- Sprung spindle that holds the free end of an egg. It turns with the egg and is drawn back by hand.
- Datum: z = 0 where the draw knob seats, which is also the rear face of the bearings.
- Two ball bearings, bore 6.35, fill z = 0 to 10.2. The plunger slides through them by 13.8.
- The knob has an M5 thread and is 8 long. It must come off by hand.
- A spring of 6.8 bore surrounds the plunger from z = 10.7 to 32.7.
- A coupler of 6.35 bore and 8 length starts at z = 32.7, with an M3 set screw at z = 36.2. A pad covers its front.
- The spring presses with up to 9.2 N.
- Handled with inky or damp fingers; 400 a year.

The plunger must slide freely in the bearings yet hold the egg on its axis, so the fit matters most. It is turned from 303 stainless, which needs no coat that would alter the fit, and ground to 6.34 mm. That leaves 0.01 mm in the bearings' bores.

The body is 39.7 mm long and enters the coupler by 7 mm, 1 mm short of the pad. A flat 0.5 mm deep and 6 mm long seats the set screw. It begins at z = 33.7. At full draw the bearings reach only to z = 24, so the flat never runs into them.

At the rear, an M5 stub of 7.5 mm takes the knob. A relief of 3.8 mm diameter behind the thread lets the knob seat squarely on the shoulder.

CAD program (CadQuery, mm):

```python
"""Plunger. The shoulder for the knob lies on z = 0."""

import cadquery as cq

M5 = (5, 0.8)
LEAD_IN = 0.3  # chamfers at both ends of the ground body
UPRIGHT_T = 6.35
BEARING_BOSS_H = 1.7
R4_FLANGE = (17.5, 1.07)
PLUNGER_D = 6.34
PLUNGER_IN, PLUNGER_FLAT, PLUNGER_FLAT_L, STUB_L, RELIEF = 7, 0.5, 6, 7.5, (3.8, 1.6)
THRUST_WASHER = (6.5, 9.2, 0.5)
SPRING_L = 22
SPRING_Z = R4_FLANGE[1] + THRUST_WASHER[2]  # this, TAIL_HUB_Z and KNOB_Z count from the front face of the plate that holds the bearings, 9.12 ahead of the shoulder
TAIL_HUB_Z = SPRING_Z + SPRING_L
KNOB_Z = -UPRIGHT_T - BEARING_BOSS_H - R4_FLANGE[1]
PLUNGER_L = TAIL_HUB_Z + PLUNGER_IN - KNOB_Z

r, stub, neck = PLUNGER_D / 2, M5[0] / 2, RELIEF[0] / 2
plunger = (
    cq.Workplane("XZ")
    .polyline([(0, -STUB_L), (stub - 0.6, -STUB_L), (stub, 0.6 - STUB_L), (stub, -RELIEF[1]), (neck, -RELIEF[1]), (neck, 0),
               (r - LEAD_IN, 0), (r, LEAD_IN), (r, PLUNGER_L - LEAD_IN), (r - LEAD_IN, PLUNGER_L), (0, PLUNGER_L)])
    .close()
    .revolve(360, (0, 0), (0, 1))
)
flat = (
    cq.Workplane("XY")
    .box(PLUNGER_D, r, PLUNGER_FLAT_L, centered=(True, False, False))
    .translate((0, r - PLUNGER_FLAT, PLUNGER_L - PLUNGER_FLAT_L))
)
plunger = plunger.cut(flat)  # for the set screw

result = plunger
```
